- Job: one of the two long floor members of a wood mill's stand. It rests on the floor and takes the floor anchors.
- Datum: the rail's mid-length, at floor level.
- Legs: two channels, 100 mm wide and 50 mm deep, stand on it, centred 950 mm either side of the datum. Their webs face the inside of the stand.
- A flat post, 10 × 50 mm, stands on it 260 mm from the datum.
- Cross rails, 80 mm high, are welded to both ends; the stand's long side measures 2,000 mm between them.
- Anchors: M16, tightened after the mill is in place, with access from outside only.
- Load: half of mill and motor, 4.4 kN, with running vibration at 30 Hz.
- Dry, dusty shed.
- 120 a year.

The rail has to spread the legs' load on the floor and leave room for a spanner. A 100 × 50 × 5 mm channel in S235 does both. It is sawn to 2,000 mm, drilled, welded into the stand and painted.

Its web lies on the inside, in line with the legs' webs, so the weight passes straight down through it. The flanges point outwards, which leaves the anchors open to a spanner from outside, with 90 mm of height between the flanges.

Three 17.5 mm holes go through the lower flange only, at the middle and 850 mm either side. Each lies 28 mm from the web's back. That leaves 23 mm to the web's inner face, enough for a 30 mm washer, and 13 mm of steel to the flange's edge.

The part in CadQuery (millimetres):

```python
"""Bottom rail. Its length runs along z and x points up; the origin is at mid-length on the web's back, 50 mm above the floor."""

import cadquery as cq

WEB = 5  # wall of the channel, which is drawn without root radii
CHANNEL = (100, 50)
M6, M8, M10, M16 = 6, 8, 10, 16
CLEAR = {M6: 6.6, M8: 9, M10: 11, M16: 17.5}
STAND_L = 2000
BOLT_GAUGE = 28
ANCHORS = (-850, 0, 850)  # holes for M16 floor anchors


def channel(size, length):
    inside = (
        cq.Workplane("XY", origin=(0, WEB, 0))
        .box(size[0] - 2 * WEB, size[1], length, centered=(True, False, True))
    )
    return (
        cq.Workplane("XY")
        .box(size[0], size[1], length, centered=(True, False, True))
        .cut(inside)
    )


anchor_holes = (
    cq.Workplane("YZ", origin=(-CHANNEL[0] / 2, 0, 0))
    .pushPoints([(BOLT_GAUGE, z) for z in ANCHORS])
    .circle(CLEAR[M16] / 2)
    .extrude(WEB)
)

rail = channel(CHANNEL, STAND_L).cut(anchor_holes)

result = rail
```
